Design the core of a 150 mm drive wheel for an indoor robot. The rubber tyre, 130 mm inside and 40 mm wide, is cured onto it. With the axle's shoulder as datum, the tyre reaches from 11 mm inboard to 29 mm outboard. Beyond the shoulder the axle is 14.97 mm in diameter and 22.5 mm long, with an M6 thread in its end. Its key is 5 mm wide and 16 mm long with round ends, centred 11 mm out and standing 2 mm proud. A fixed housing has a 42 mm nose ending 3 mm inboard of the shoulder; the screw heads on its wider flange end 18 mm inboard. Nothing may stick out beyond the tyre. The wheel takes up to 700 N radially and 12 N m of torque. Fifty are needed a year.

The hub has to reach over a fixed housing and still sit firmly on a short axle. I turn it from 6061-T6 bar in two chuckings, with a recess on each side of a 23 mm thick web. The inner recess, 112 mm across and 11 mm deep, gives room for the housing's nose. The outer one is 6 mm deep and hides the end screw and its washer.

The web is 0.5 mm longer than the axle's seat, so the washer clamps the hub against the shoulder and not the axle's end.

At 12 N m the key presses with 1,600 N on about 22 mm² of aluminium. That is 73 MPa, against a yield of roughly 275. The 5 mm keyway is broached through the 15 mm bore.

The rim is 9 mm thick and as wide as the tyre, to support the rubber fully. Six 24 mm holes on a 76 mm circle save about 170 g.

The model, in build123d:

```python
"""Wheel hub. z = 0 is the rim's inboard face and z points outboard; the axle's shoulder is at z = 11.
TRACK, HUB_SEAT and HUB_END are measured across the robot, the last two from its middle."""

from build123d import *

WHEEL_W = 40
TRACK = 340
RIM_D = 130
WHEEL_X = (TRACK - WHEEL_W) / 2
BEARING_BORE = 15
LEAD = 0.5
HUB_SEAT = 161
HUB_END = 184
KEY_W = 5
KEYWAY = 2.3
HUB_DISH, HUB_HOLES = 112, (6, 38, 24)


def turned(*profile):
    """A solid of revolution about z through (radius, z)."""
    with BuildPart() as part:
        with BuildSketch(Plane.XZ):
            Polygon(*profile, align=None)
        revolve(axis=Axis.Z)
    return part.part


bore, dish, rim, back, front = BEARING_BORE / 2, HUB_DISH / 2, RIM_D / 2, HUB_SEAT - WHEEL_X, HUB_END - WHEEL_X
count, radius, d = HUB_HOLES
with BuildPart() as part:
    add(turned((bore + LEAD, back), (dish, back), (dish, 0), (rim, 0), (rim, WHEEL_W), (dish, WHEEL_W), (dish, front), (bore, front), (bore, back + LEAD)))
    Box(KEY_W, bore + KEYWAY, WHEEL_W, align=(Align.CENTER, Align.MIN, Align.MIN), mode=Mode.SUBTRACT)
    with PolarLocations(radius, count):
        Hole(d / 2)

result = part.part
```
